- Houses the mains and speed control of a welding positioner, on the outside of its left side plate.
- Datum: middle of the mounting face; y rearward, z up. Four M4 screws at y ±60, z -20 and 45.
- Inside: a power supply 82 x 130 x 43 mm, fixed from below by four M4 screws on 50 x 100 mm; a circuit board 100 x 70 mm on four posts at 90 x 60 mm, standing 48 mm tall with its heat sink.
- Front: a speed knob (9 mm bush, locating pin 10 mm beside it) and a 12 mm toggle.
- Rear: a mains inlet with a 27 x 47 mm body, and M12 and M20 cable glands.
- An M4 earth stud.
- Grinding dust and spatter; service from the open side of the machine.
- 1,000 a year.

Service comes from outside, so the box is a pan with its back on the side plate and its open face outward. The power supply lies on the floor and the board hangs on the back wall above it, 6.5 mm clear. That stack takes 121 mm of the 140 mm height. The length of 184 mm leaves 46 mm behind the supply for the inlet and its terminals, and the 100 mm depth takes the supply's 82 mm width.

DC01 sheet 1.5 mm thick is laser-cut and folded. Along the top and bottom of the opening, 17 mm lips carry 5.4 mm holes for pressed-in cover nuts and give a gasket its seat. The 106 mm between them lets the supply and board in.

The corners are welded shut against dust. Openings have about 0.5 mm of play, and a 3.2 mm hole beside the knob's keeps the potentiometer from turning. Steel also lets the whole enclosure be earthed at one stud.

The model, in OpenSCAD:

```openscad
// Control box. A pan, open to the left, with two lips for the cover.

$fn = 96;

SHEET = 1.5;
BOX_W = 100;
BOX_L = 184;
BOX_H = 140;
LIP = 17;
COVER_HOLES = [152, 120];
MOUNT_HOLES = [for (y = [-60, 60], z = [-20, 45]) [y, z]];
KNOB_AT = [-76, 20];
TOGGLE_AT = [-36, 20];
POT_LUG = 10;  // keeps the potentiometer from turning
INLET_AT = [-44, 2];
GLAND_AT = [-76, 38];
FITTING_AT = [-74, -38];
EARTH_AT = [-38, 68];
BOARD_HOLES = [90, 60];
BOARD_AT = [-2, 16];
SUPPLY_HOLES = [50, 100];
SUPPLY_AT = [-51, -21];

t = SHEET;
bend = 2 * SHEET;
long = BOX_L - 2 * bend;
high = BOX_H - 2 * bend;
eps = 0.01;

// A square bend of inner radius t that starts at the origin on the outer skin, and its leg.
// It runs out along x and turns up along y.
module flange(width, reach) {
    linear_extrude(height = width, center = true) {
        intersection() {
            translate([0, 2 * t]) difference() {
                circle(2 * t);
                circle(t);
            }
            square(2 * t);
        }
        translate([t, 2 * t]) square([t, reach - 2 * t]);
    }
}

module front(p) {
    translate([p[0], -BOX_L / 2, p[1]]) rotate([90, 0, 0]) children();
}

module rear(p) {
    translate([p[0], BOX_L / 2, p[1]]) rotate([90, 0, 0]) children();
}

// Places in a plane across the box, given as [y, z]
module across(x, p = [0, 0]) {
    translate([x, p[0], p[1]]) rotate([90, 0, 90]) children();
}

module grid(pitch) {
    for (x = [-1, 1], y = [-1, 1])
        translate([x * pitch[0] / 2, y * pitch[1] / 2]) children();
}

module hole(d) {
    cylinder(d = d, h = 2 * (t + eps), center = true);
}

// corner seams and reliefs are welded shut and dressed before coating; the beads are left out
module pan() {
    translate([-t, -long / 2, -high / 2]) cube([t, long, high]);

    for (s = [0, 1]) {
        mirror([0, s, 0]) {
            translate([0, long / 2, 0]) rotate([0, 0, 90]) flange(high, BOX_W);
            // the walls widen to close the corners
            translate([-BOX_W, BOX_L / 2 - t, -BOX_H / 2])
                cube([BOX_W - bend - 1, t, BOX_H]);
        }
        mirror([0, 0, s]) {
            translate([0, 0, high / 2]) rotate([90, -90, 0]) flange(long, BOX_W - bend);
            translate([bend - BOX_W, 0, BOX_H / 2]) rotate([90, 180, 0])
                flange(long + 2 * t - 1, LIP);
            translate([bend - BOX_W, -(long + 2 * t - 1) / 2, BOX_H / 2 - t])
                cube([BOX_W - 2 * bend - 1, long + 2 * t - 1, t]);
        }
    }
}

difference() {
    pan();

    front(KNOB_AT) hole(9.5);
    front(TOGGLE_AT) hole(12.5);
    rear(GLAND_AT) hole(12.5);
    rear(FITTING_AT) hole(20.5);
    front(KNOB_AT) translate([POT_LUG, 0, 0]) hole(3.2);
    translate([EARTH_AT[0], EARTH_AT[1], -BOX_H / 2]) hole(4);

    rear(INLET_AT) cube([27.5, 47.5, bend + 2 * eps], center = true);

    for (p = MOUNT_HOLES) across(0, p) hole(2 * 2.4);
    across(0, BOARD_AT) grid(BOARD_HOLES) hole(2 * 2.1);
    translate([SUPPLY_AT[0], SUPPLY_AT[1], -BOX_H / 2]) grid(SUPPLY_HOLES) hole(2 * 2.25);
    across(-BOX_W) grid(COVER_HOLES) hole(2 * 2.7);
}
```
